- Carries one motor of a quadcopter out from the hub and hides its leads.
- All distances run outward from the hub's centre.
- Two hub plates, 25 mm apart, grip it with M4 bolts at 24 and 104 mm; the lower one also has 3.2 mm rivets at 44 and 130 mm.
- Three more arms meet it at the centre, at right angles and the same height.
- The motor stands at 438 mm on a plate with M4 bolts at 398 and 478 mm.
- A cross piece butts against each side at 438 mm; its cleat takes a 3.2 mm rivet at 463.5 mm.
- Three 3.5 mm leads with 5.4 mm connectors enter from above at 88 mm and leave upward at 418 mm, through grommets for 13 mm holes.
- Load: 61 N up and 1.25 N m about the motor's axis.
- 40 a year; a bent one should be quick to replace.

A closed tube resists both the lift and the motor's torque, and gives the leads a covered way. I take 25 mm square 6063-T6 with a 0.8 mm wall, sawn square and drilled in a jig. A replacement needs nothing more.

Bending is worst at the outer hub bolt: 61 N × 334 mm = 20.4 N m. With that bolt's holes the modulus is about 500 mm³, so the stress is 41 MPa, well below yield.

A bolt would crush this wall. Each bolt hole is therefore 4.5 mm right through and opened to 6.1 mm in the upper wall, so that a sleeve can go in and seat on the lower one. The lead holes are in the top wall only, and the hub rivets' holes in the bottom wall only.

The arm starts 13 mm from the centre, so four square-cut ends meet with 0.5 mm to spare and need no mitres. It ends at 488 mm, 10 mm past the last bolt.

The model, in FreeCAD:

```python
"""Arm."""

import FreeCAD as App
import Part
from FreeCAD import Vector

TUBE = 25
TUBE_R = 1
WALL = 0.8
SLEEVE_HOLE = 6.1
M4_HOLE = 4.5
RIVET_HOLE = 3.3
GROMMET = (10, 13, 16)
MOTOR_R, ARM_OVERHANG = 438, 50
ARM_ROOT, ARM_BOLTS = 13, (24, 104)  # the arms meet in a cross between the plates
ARM_RIVETS = (44, 130)  # locate each arm on the lower plate, and hold it until the hub is bolted
ARM_LEAD_R = 88  # the motor's leads rise from each arm through the upper plate
ARM_TIP = MOTOR_R + ARM_OVERHANG
CLEAT_RIVET = 13
SEAT_BOLT_R = 40
LEAD_R = 20


def bore(at, along, d, depth):
    return Part.makeCylinder(d / 2, depth, Vector(*at), Vector(*along))


def sleeved(along, *spots, size=TUBE):
    """Bolt holes through a tube at spots on its middle; the first wall is opened up for the sleeve."""
    return [bore(Vector(*spot) - Vector(*along) * (size / 2), along, d, depth)
            for spot in spots for d, depth in ((M4_HOLE, size), (SLEEVE_HOLE, WALL))]


ARM_BORES = [*sleeved((0, 0, -1), *((r, 0, 0) for r in (*ARM_BOLTS, MOTOR_R - SEAT_BOLT_R, MOTOR_R + SEAT_BOLT_R))),
             *(bore((r, 0, TUBE / 2), (0, 0, -1), GROMMET[1], WALL) for r in (ARM_LEAD_R, MOTOR_R - LEAD_R)),
             *(bore((r, 0, -TUBE / 2), (0, 0, 1), RIVET_HOLE, WALL) for r in ARM_RIVETS),
             *(bore((MOTOR_R + TUBE / 2 + CLEAT_RIVET, s * TUBE / 2, 0), (0, -s, 0), RIVET_HOLE, WALL) for s in (1, -1))]


def square_bar(size, start, end):
    return Part.makeBox(end - start, size, size, Vector(start, -size / 2, -size / 2))


arm = square_bar(TUBE, ARM_ROOT, ARM_TIP)
arm = arm.makeFillet(TUBE_R, [e for e in arm.Edges if e.BoundBox.XLength > TUBE])
arm = arm.cut(square_bar(TUBE - 2 * WALL, ARM_ROOT, ARM_TIP))
for hole in ARM_BORES:
    arm = arm.cut(hole)

result = arm
Part.show(result)
```
